- One of two upright walls beside a mobile robot's battery; they tie the base plate to the deck 190 mm above it.
- Datum: foot of the wall's outer face, at mid length; y along the wall, z up.
- Plate and deck: M6 screws 21 mm inside the outer face, at y ±65 and ±125, driven from outside the two plates.
- Battery: it stands on the base plate, 115 mm high; its side lies 33 mm inside the outer face; the wall should guide it as it slides in.
- Spring perch on the outer face: two M6 at y ±20, z 169. It pushes up with at most 844 N, 29 mm outside that face.
- Drawer guide inside: M5 at y ±90, z 112. Relay inside: M4 at y ±25, z 80.
- A 7.5 mm motor lead passes at the foot and swings with the wheel, 10 mm each way.
- Cable openings of 44 × 28 at y ±112, z 160.
- 600 a year, in damp air.

The wall joins two plates and carries a spring's push beside it, so a channel suits it: one web with a flange at each end. I cut it from 4 mm mild steel, bend it and powder coat it. That needs no welding and no special tooling.

The flanges reach 32 mm in from the outer face. The lower one's tip stops 1 mm short of the battery and guides it; the upper one passes 71 mm above the battery.

Four millimetres would give an M6 thread only four turns, so the flanges and the perch holes take clinched nuts in 8.7 mm holes. The spring's push makes a moment of 844 × 29 = 24.5 N m. Its screws sit 21 mm below the top face, close to the flange that the deck holds.

An arch 64 mm wide and 56 mm high at the foot lets the motor's lead swing. It cuts the lower flange too, between the inner screws. The web also has two 56 mm square windows. All openings have 10 mm corners. At 290 mm long, the wall leaves 20 mm beyond the end screws.

The model, in CadQuery:

```python
"""Frame wall. Channel beside the battery; its origin lies at the foot of its outer face."""

import cadquery as cq


def pair(x, at=(0, 0)):
    return [(at[0] - x, at[1]), (at[0] + x, at[1])]


CLEAR = {3: 3.4, 4: 4.5, 5: 5.5, 6: 6.6, 8: 9}
CASTER_H = 68
PLATE_T = 8
FRAME_T = 4
PLATE_TOP = CASTER_H + PLATE_T
DECK_Z = 266  # underside of the chassis deck
FRAME_X, FRAME_L, FRAME_FLANGE = 118, 290, 32  # outer face of the inner frame walls, whose flanges guide the battery
FRAME_H = DECK_Z - PLATE_TOP
FRAME_SCREWS = [(x, y) for x in (-97, 97) for y in (-125, -65, 65, 125)]
FRAME_ARCH, FRAME_WINDOW, FRAME_WINDOW_AT = (64, 56), (56, 56), (90, 56)
HARNESS_WINDOW, HARNESS_WINDOW_AT, WINDOW_CORNER = (44, 28), (112, 160), 10
SLIDE_SEAT_Z = 144
SPRING_L = 70
SEAT_FLANGE = (30, 3)
SPRING_Z = SLIDE_SEAT_Z + SEAT_FLANGE[1]
SPRING_TOP = SPRING_Z + SPRING_L
PERCH_Z = SPRING_TOP - FRAME_T
PERCH_SCREW = (20, 32)
GUIDE_SCREW_Y = 90
GUIDE_SCREW_Z = 188
RELAY_Z = 156
RELAY_SCREW_Y = 25
CLINCH_HOLE = {4: 5.4, 5: 6.4, 6: 8.7}


def rounded(size, corner, points, depth):
    """Round-cornered blocks that reach depth to both sides of the wall's outer face."""
    return (
        cq.Workplane("YZ")
        .pushPoints(points)
        .rect(*size)
        .extrude(depth, both=True)
        .edges("|X")
        .fillet(corner)
    )


def holes(points, d, depth, plane="XY"):
    """Plain holes that reach depth to both sides of the plane."""
    return cq.Workplane(plane).pushPoints(points).circle(d / 2).extrude(depth, both=True)


# sheet bent at an inner radius of its thickness
inside = (
    cq.Workplane("XY")
    .box(FRAME_FLANGE, FRAME_L + 2, FRAME_H - 2 * FRAME_T, centered=(False, True, False))
    .edges("|Y and >X")
    .fillet(FRAME_T)
    .translate((-FRAME_FLANGE - FRAME_T, 0, FRAME_T))
)
wall = (
    cq.Workplane("XY")
    .box(FRAME_FLANGE, FRAME_L, FRAME_H, centered=(False, True, False))
    .edges("|Y and >X")
    .fillet(2 * FRAME_T)
    .translate((-FRAME_FLANGE, 0, 0))
    .cut(inside)
)

wall = wall.cut(rounded((FRAME_ARCH[0], 2 * FRAME_ARCH[1]), 10, [(0, 0)], 2 * FRAME_FLANGE))  # for the motor's lead
for size, (y, z) in ((FRAME_WINDOW, FRAME_WINDOW_AT), (HARNESS_WINDOW, HARNESS_WINDOW_AT)):
    wall = wall.cut(rounded(size, WINDOW_CORNER, pair(y, (0, z)), FRAME_T))

flange = [(x - FRAME_X, y) for x, y in FRAME_SCREWS if x > 0]
wall = (
    wall.cut(holes(flange, CLINCH_HOLE[6], FRAME_H))
    .cut(holes(pair(PERCH_SCREW[0], (0, PERCH_Z + PERCH_SCREW[1] - PLATE_TOP)), CLINCH_HOLE[6], FRAME_T, "YZ"))
    .cut(holes(pair(GUIDE_SCREW_Y, (0, GUIDE_SCREW_Z - PLATE_TOP)), CLEAR[5], FRAME_T, "YZ"))
    .cut(holes(pair(RELAY_SCREW_Y, (0, RELAY_Z - PLATE_TOP)), CLEAR[4], FRAME_T, "YZ"))
)

result = wall
```
